- Ties the lower joint of an actuator leg to four rods that run up past the motor.
- Datum: the joint fitting's flat face, with the leg's axis through its middle.
- The fitting is 44 × 34 mm, with four M5 threads at 32 × 22 mm.
- The rods are 10 mm thick, with M6 threads in their ends, at the corners of a 63.6 mm square.
- The motor's cover, 78 mm square, begins 9 mm above the datum and must not be touched.
- The leg pushes and pulls with up to 5.4 kN.
- Room across the leg: 90 × 90 mm.
- Dry lab, 300 a year.

With only 9 mm up to the motor, the piece has to be a thin, strong plate. Steel S355, 5 mm thick, leaves 4 mm free.

Pull is the worse case, because the load then enters at the M5 screws. Half the force acts 20.8 mm from the rods' line: 2,700 × 20.8 / 240 mm³ = 234 MPa across the 57.6 mm of width that the countersinks leave. S355 yields at 355 MPa; 6061 aluminium, at about 275 MPa, would leave little margin.

The four M5 holes are countersunk on the motor side, so the heads stay flush under the cover. The rods' screws come from the other side through plain 6.6 mm holes.

The outline is an 80 mm square with bevelled corners. A flat piece with through holes suits laser cutting. Countersinking, tumbling and blackening follow.

The part in CadQuery (millimetres):

```python
"""Foot plate."""

import math
import cadquery as cq

CLEAR = {3: 3.4, 4: 4.5, 5: 5.5, 6: 6.6, 8: 9, 10: 11}
COUNTERSINK = {4: 9, 5: 11.2}
CLEVIS_PITCH = (32, 22)
CLEVIS_THREAD = 5
FOOT_PLATE_T = 5
MOTOR_W = 80
MOTOR_PCD = 90
BEVEL = 4
TIE_THREAD = 6
TIE_PITCH = MOTOR_PCD / math.sqrt(2)


plate = (
    cq.Workplane("XY")
    .box(MOTOR_W, MOTOR_W, FOOT_PLATE_T, centered=(True, True, False))
    .edges("|Z")
    .chamfer(BEVEL)
    .faces(">Z")
    .workplane()
    .rarray(TIE_PITCH, TIE_PITCH, 2, 2)
    .hole(CLEAR[TIE_THREAD])
    .faces(">Z")
    .workplane()
    .rarray(*CLEVIS_PITCH, 2, 2)
    .cskHole(CLEAR[CLEVIS_THREAD], COUNTERSINK[CLEVIS_THREAD], 90)
)

result = plate
```
